In a fire monitor's turret this bend takes water from a square flange and turns it down toward the nozzle. From the centre of the mating flange's face (122 mm square, O-ring on 106 mm, M8 threads at ±48 mm, 8 mm dowels at (53, −34) and its quarter turns), the outgoing axis lies 130 mm off, parallel to the face and 40.7° from its vertical, down to the right as one faces it; it ends 208 mm along in a socket 100 mm wide and 5.5 mm deep, on a 108 mm pipe, with a 3 mm clocking pin 48 mm off-axis, on the side away from the flange. It holds 1.0 MPa and takes the jet's recoil, 3.6 kN on a line parallel to the flange's face, 106 mm behind it and up to 313 mm from the flange's axis (1.13 kN m about that axis), carries an M10 × 1 pressure gauge that must be read from above, and works outdoors; 150 a year.

A bend with a flange, a gauge pad and a smooth waterway is a casting: A356-T6, in sand over one core. The pipe is 108 outside and 94 inside. In the bend the recoil's lever is at most 363 mm, which makes 1.31 kN m. Even if all of that came as bending, it would stress this section to about 25 MPa.

Friction under four M8 screws holds perhaps 400 N m, too little. So four reamed holes take dowels at a radius of 63 mm, 4.5 kN each from the moment, and up to 5.3 kN with a quarter of the recoil itself. They are reamed in the set-up that faces the flange and held to 0.02 mm, so that all four share.

The flange is almost 16 thick, and 13.5 under the screws. Its screw heads lie close to the pipe, so 70 mm seats are milled into its back, and this is done before the final facing, which removes any strain they cause.

At the far end a 5 mm register fits the socket, with a slot for the pin, and the joint is butt-welded. On the crown a seat leans back 24° for the gauge, with a pad inside that gives its thread depth.

The part in build123d (millimetres):

```python
"""Return bend. The origin is the centre of the mating flange's face; x runs parallel to the outgoing axis, toward its end, and y away from the face."""

from collections import namedtuple
from math import atan2, cos, degrees, hypot, radians, sin
from build123d import *

X, Y, Z = Vector(1, 0, 0), Vector(0, 1, 0), Vector(0, 0, 1)
COARSE = {3: 0.5, 4: 0.7, 5: 0.8, 6: 1, 8: 1.25, 10: 1.5, 12: 1.75}
POINT = 0.3  # length of a drill's point, in diameters
CUT = Mode.SUBTRACT
Bore = namedtuple("Bore", "at along d depth tap pitch kind", defaults=(0, 0, "drill"))  # tap: depth of thread; kind: drill, ream or flat


def tapped(at, along, d, thread, depth=None, pitch=None):
    pitch = pitch or COARSE[d]
    return Bore(at, along, d, depth or thread + 3 * pitch, thread, pitch)


def reamed(at, along, d, depth):
    return Bore(at, along, d, depth, kind="ream")


def spot(at, along, d, depth):
    return Bore(at, along, d, depth, kind="flat")


def polar(r, angle, z=0.0):
    return Vector(r * cos(radians(angle)), r * sin(radians(angle)), z)


def frame(at, z_dir, x_dir=None):
    return Location(Plane(Vector(at), x_dir=x_dir, z_dir=Vector(z_dir)))


def point(place, *at):
    return (place * Pos(*at)).position


def way(place, direction):
    return point(place, Vector(direction)) - place.position


def half(profile):
    """Half section of a round piece through (diameter, z)."""
    return Face(Wire.make_polygon([(d / 2, 0, z) for d, z in profile]))


def outline(corners, radius=0, z=0):
    face = Face(Wire.make_polygon([(x, y, z) for x, y in corners]))
    face = face if face.normal_at().Z > 0 else -face
    return face.fillet_2d(radius, face.vertices()) if radius else face


def oblong(x0, x1, y0, y1, radius=0, z=0):
    return outline([(x0, y0), (x1, y0), (x1, y1), (x0, y1)], radius, z)


def rod(d, at, along, length, far_d=None):
    plane = Plane(Vector(at), z_dir=Vector(along))
    return Solid.make_cone(d / 2, far_d / 2, length, plane) if far_d is not None else Solid.make_cylinder(d / 2, length, plane)


def spun(profile):
    return Solid.revolve(half(profile), 360, Axis.Z)


def drilled(holes):
    """Drills, taps, reams and spot-faces; threads are plain, at their major diameter."""
    tools = []
    for h in holes:
        core = h.d - h.pitch
        steps = [(h.d, h.tap), (core, h.tap)] if 0 < h.tap < h.depth else []
        end = core if steps else h.d
        tip = 0 if h.kind == "flat" else POINT * end
        tools.append(frame(h.at, h.along) * spun([(0, -0.01), (h.d, -0.01), *steps, (end, h.depth), (0, h.depth + tip)]))
    for tool in tools:
        add(tool, mode=CUT)


def cove(d, r):
    """The blend where a pipe of diameter d rises from the plane z = 0."""
    arc = Edge.make_tangent_arc((d / 2 + r, 0, 0), -X, (d / 2 + 0.02, 0, 0.9 * r))
    return Solid.revolve(Face(Wire([arc, *Wire.make_polygon([arc @ 1, (d / 2 - 3, 0, 0.9 * r), (d / 2 - 3, 0, -3), (d / 2 + r, 0, -3), arc @ 0], close=False).edges()])), 360, Axis.Z)


def pipe(corners, radii, d):
    """A round section led through straights and bends."""
    corners, edges = [Vector(c) for c in corners], []
    here = corners[0]
    for a, b, c, r in zip(corners, corners[1:], corners[2:], radii):
        u, v = (b - a).normalized(), (c - b).normalized()
        if (b - u * r - here).length > 1e-6:
            edges.append(Edge.make_line(here, b - u * r))
        edges.append(Edge.make_tangent_arc(b - u * r, u, b + v * r))
        here = b + v * r
    if (corners[-1] - here).length > 1e-6:
        edges.append(Edge.make_line(here, corners[-1]))
    return Solid.sweep(Face(Wire.make_circle(d / 2, Plane(corners[0], z_dir=corners[1] - corners[0]))), Wire(edges))


PAN = 5
CROWN_Z = 410
TILT_X = -204
TILT_Z = 173
TURRET = Rot(0, 0, PAN)
PIPE_D = 108
PIPE_BORE = 94
REGISTER_D = 100
REGISTER = 5
CLOCK_D = 3
CLOCK_AT = Vector(48, 0, -REGISTER - 0.5)


def clock_slot():
    """In the end of a register, in the frame of its seam."""
    return oblong(CLOCK_AT.X - 6, CLOCK_AT.X + 6, -CLOCK_D / 2 - 0.03, CLOCK_D / 2 + 0.03, z=-1)


FLANGE = 122
FLANGE_T = 15
FLANGE_Y = 83
FLANGE_BOLT = 48
FLANGE_BOLTS = [(a * FLANGE_BOLT, b * FLANGE_BOLT) for a in (-1, 1) for b in (-1, 1)]
FLANGE_DOWELS = [tuple(Vector(53, -34).rotate(Axis.Z, 90 * k))[:2] for k in range(4)]  # they take the recoil, and its 1,130 N m about the flange's axis
FLANGE_FACE = TURRET * frame((0, FLANGE_Y, CROWN_Z), Y, X)


def drafted_flange(place, front, back):
    """The square flange from front to back along its axis; its back leans away from the parting."""
    block = place * Solid.extrude(oblong(-FLANGE / 2, FLANGE / 2, -FLANGE / 2, FLANGE / 2, 8, front), Z * (back - front))
    out = way(place, Z) * (1 if back > front else -1)
    side, foot = Z.cross(out), point(place, 0, 0, back)
    wedge = Face(Wire.make_polygon([foot + out * 0.8, foot - out * 1.2 + Z * 100, foot + out * 5 + Z * 100, foot + out * 5 - Z * 100, foot - out * 1.2 - Z * 100]))
    return block.cut(Solid.extrude(wedge.moved(Pos(-side * 100)), side * 200))


BEND_Y, BEND_RADII, BEND_SPAN = 213, (72, 59), hypot(TILT_X, CROWN_Z - TILT_Z)
BEND = TURRET * frame((0, FLANGE_Y, CROWN_Z), Vector(TILT_X, 0, TILT_Z - CROWN_Z).cross(Y), (TILT_X, 0, TILT_Z - CROWN_Z))  # the part's own frame, as it stands in the monitor
SEAM_R = 105
BEND_FLANGE, BEND_SEAM = BEND.inverse() * FLANGE_FACE, frame((BEND_SPAN - SEAM_R, BEND_Y - FLANGE_Y, 0), -X, Y)
BOLT_SEAT, BOLT_SEAT_D, BOLT_SEAT_R = FLANGE_T - 1.5, 70, 91
GAUGE_Y, GAUGE_LEAN = 156, 24
BEND_FLANGE_HOLES = [*(Bore(point(BEND_FLANGE, x, y, 0), Y, 9, FLANGE_T + 1) for x, y in FLANGE_BOLTS), *(reamed(point(BEND_FLANGE, x, y, 0), Y, 8.03, 10) for x, y in FLANGE_DOWELS)]


def gauge_seat():
    """On the crown of the bend, z out of the pipe."""
    turned_by = degrees(atan2(GAUGE_Y - BEND_Y + BEND_RADII[0], BEND_RADII[0]))
    middle = Vector(BEND_RADII[0], BEND_Y - FLANGE_Y - BEND_RADII[0]) + polar(BEND_RADII[0], 180 - turned_by)
    up = way(BEND.inverse() * TURRET, (sin(radians(GAUGE_LEAN)), 0, cos(radians(GAUGE_LEAN))))
    out = polar(abs(up.X), 180 - turned_by) + Z * up.Z
    return frame(middle + out * (PIPE_D / 2 - 0.8), out)


GAUGE = gauge_seat()
GAUGE_HOLES = [spot(point(GAUGE, 0, 0, 1.5), -way(GAUGE, Z), 15, 1.5), tapped(GAUGE.position, -way(GAUGE, Z), 10, 13, 15, 1)]
GAUGE_STEM = 10


def bend_path(start, end):
    return [(0, -start, 0), (0, BEND_Y - FLANGE_Y, 0), point(BEND_SEAM, 0, 0, -end)], BEND_RADII[:1]


def bend_room(start, end):
    """The waterway, with a pad for the gauge's thread."""
    return pipe(*bend_path(start, end), PIPE_BORE).cut(GAUGE * rod(36, (0, 0, -2), -Z, GAUGE_STEM - 2, 20))


def bend_skin(stock=0):
    with BuildPart() as skin:
        add(pipe(*bend_path(-3, (REGISTER + stock) * bool(stock)), PIPE_D))
        add(rod(REGISTER_D - 0.2, BEND_SEAM.position, X, REGISTER))
        add(drafted_flange(BEND_FLANGE, -stock, FLANGE_T + 0.9))
        add(BEND_FLANGE * Pos(0, 0, FLANGE_T + 0.7) * cove(PIPE_D, 5))
    return skin.part.solid()


def bolt_seats():
    return [point(BEND_FLANGE, Vector(x, y).normalized() * BOLT_SEAT_R + Z * BOLT_SEAT) for x, y in FLANGE_BOLTS]


with BuildPart() as bend:
    add(bend_skin())
    add(bend_room(1, REGISTER + 1), mode=CUT)
    add([rod(BOLT_SEAT_D, p, Y, 8) for p in bolt_seats()], mode=CUT)
    extrude(BEND_SEAM * clock_slot(), REGISTER, dir=X, mode=CUT)
    drilled([*BEND_FLANGE_HOLES, *GAUGE_HOLES])

result = bend.part
```
